- Two of these join the rim of a track's idler wheel to its central drum, one on each side.
- Rim: 494 outside, 5 thick, 120 wide, centred on the wheel's mid-plane. The backs of the track's links run on it.
- Drum: 273 outside, passing through.
- Steel guide horns on the track sweep past each side, 98 from the mid-plane.
- Radial load: take 41 kN on the rim, shared by the two. That is the wheel's whole load at stall; in truth, chain discs elsewhere on the drum take most of it.
- The wheel turns in salt water, sand and mud, which mustn't collect behind the rim.
- Four a year, for two wheels.

A radial load in the plane of a disc needs little thickness. At the drum, half of 41 kN over 273 × 3 is 25 MPa, so 3 mm mild steel S235 is enough, and it adds little to the wheel.

Each web is a plain laser-cut ring with one small hole. Two of them with rim and drum make a closed hollow, where spokes or windows would let sand pack in. Without a vent, the air that welding heats in its 15 litres would blow out through the last seam. So each web has a 4 mm hole, 220 from the centre, where the torch reaches it past the chain discs, which are 383 across. One hole to a wheel would do, but two keep the webs alike. Both are welded shut once the wheel is cool.

The outside is 489, midway across the 5 thick rim. The web thus lies against the end of the rim and leaves a 2.5 step for the weld. The bore is 273.2, which slides over a drum of true 273 and is close enough to weld without a wide gap. But tube of this size is rolled to within 1%, so the drum may be 2.7 over, and a bore of 273.2 wouldn't go on. So each drum is measured before its webs are cut, and its largest diameter is put into the program, which makes the bore 0.2 over it.

With the webs on the rim's ends, their outer faces are 63 from the mid-plane, which keeps 35 clear of the passing horns. A flat ring has no hand, so all four are drawn alike, except that each wheel's pair has the bore for its own drum.

CAD program (FreeCAD, mm):

```python
"""Idler web."""

import math
import FreeCAD as App
import Part
from FreeCAD import Vector

IDLER_PITCH_R = 222
PITCH = 133
TREAD = 36  # from the line of the chain's pins out to the face of the links that runs on the rim
SEAT_PLAY = 0.3
FIT_GAP = 0.1
IDLER_DRUM_D = 273  # nominal: before the web is cut, put in the largest diameter measured on its drum
IDLER_SEAT_R = math.sqrt(IDLER_PITCH_R**2 - (PITCH / 2) ** 2) - SEAT_PLAY
IDLER_RIM_D = 2 * math.floor(IDLER_SEAT_R + TREAD)
IDLER_RIM_T = 5
IDLER_WEB_T = 3
WEB_VENT_D, WEB_VENT_R = 4, 220  # lets out the air that welding heats; clear of the chain discs, to be welded shut once the wheel is cool


def round_tube(d, wall, length):
    return Part.makeCylinder(d / 2, length).cut(Part.makeCylinder(d / 2 - wall, length))


def make_idler_web():
    """It stands in from the rim, to leave a groove for the weld. z = 0 bears on the rim's end, 60 from the wheel's mid-plane."""
    d = IDLER_RIM_D - IDLER_RIM_T
    web = round_tube(d, (d - IDLER_DRUM_D) / 2 - FIT_GAP, IDLER_WEB_T)
    vent = Part.makeCylinder(WEB_VENT_D / 2, IDLER_WEB_T, Vector(WEB_VENT_R, 0, 0))
    return web.cut(vent)


result = make_idler_web()
Part.show(result)
```
